At the top of a valve's neck, one piece has to guide the turning stem, hold it down and seal round itself. Taking the step in the neck as datum, a 25 mm bore goes down 22 mm from it, a 30 mm recess opens above it, and a circlip sits 3.3 mm above it. The stem is 17.95 mm across and carries O-rings that stand 19 mm across before they are pushed in; its 22 mm collar, 20.2 mm below the step, presses up with 530 N while it turns. Side load from the handle reaches 2.3 kN. The outside is sealed with O-rings of 2 mm cord against water at 20.7 bar. Production is 12,000 a year.

The stem rubs on both the bore and the underside, so this is phosphor bronze, turned from bar. Bore and outside are cut in one chucking to run true with each other.

The body is 24.95 mm across and 20 long. A rim of 29.8 mm, 3 thick, rests on the step and leaves 0.3 mm of play under the circlip. Pressure over the full 25 mm pushes up with 2.07 × 491 = 1,020 N, which the circlip takes.

The 18 mm bore opens to 19.3 at the bottom, so the stem's 19 mm O-rings enter without being cut. The collar still bears on a ring from 19.3 to 22 mm, at 530 / 88 = 6 MPa. Two outer grooves, 4.5 and 15 mm from the underside, have a 22 mm root. They squeeze the cord by 25% and leave 2 mm of wall over the bore.

The part in FreeCAD (millimetres):

```python
"""Gland bush. Heights count up from its underside, which lies 20 mm below the step in the neck."""

import math

import FreeCAD as App
import Part
from FreeCAD import Vector

LEAD_ANGLE = 30  # lead-ins
RECESS_D = 30
JOURNAL = 18
RUN_PLAY = 0.05
GLAND_D, GLAND_L, GLAND_RIM_D, GLAND_RIM_T = 25, 20, RECESS_D - 0.2, 3
GLAND_RING = 22
ORING_CORD = 2
ORING_GROOVE = 2.65
GLAND_RINGS_Z = (4.5, 15)


def turned(outline, ring_d, rings_z):
    """A round piece from its (radius, height) outline, with grooves for O-rings."""
    points = [Vector(r, 0, z) for r, z in [(0, outline[0][1]), *outline, (0, outline[-1][1])]]
    profile = Part.Face(Part.makePolygon(points + points[:1]))
    piece = profile.revolve(Vector(0, 0, 0), Vector(0, 0, 1), 360)
    for z in rings_z:
        base = Vector(0, 0, z - ORING_GROOVE / 2)
        groove = Part.makeCylinder(ring_d / 2 + ORING_CORD, ORING_GROOVE, base).cut(
            Part.makeCylinder(ring_d / 2, ORING_GROOVE, base)
        )
        piece = piece.cut(groove)
    return piece


GLAND_R = (GLAND_D - RUN_PLAY) / 2
GLAND_OUTLINE = [(GLAND_R - 0.5, 0), (GLAND_R, 0.5), (GLAND_R, GLAND_L), (GLAND_RIM_D / 2, GLAND_L), (GLAND_RIM_D / 2, GLAND_L + GLAND_RIM_T)]
GLAND_MOUTH = JOURNAL + 1.3  # wider than the O-rings that it slides over

bore = Part.makeCylinder(JOURNAL / 2, GLAND_L + GLAND_RIM_T + 2, Vector(0, 0, -1))
lead_in = Part.makeCone(GLAND_MOUTH / 2, 0, GLAND_MOUTH / 2 / math.tan(math.radians(LEAD_ANGLE)))

gland = turned(GLAND_OUTLINE, GLAND_RING, GLAND_RINGS_Z).cut(bore).cut(lead_in)

result = gland
Part.show(result)
```
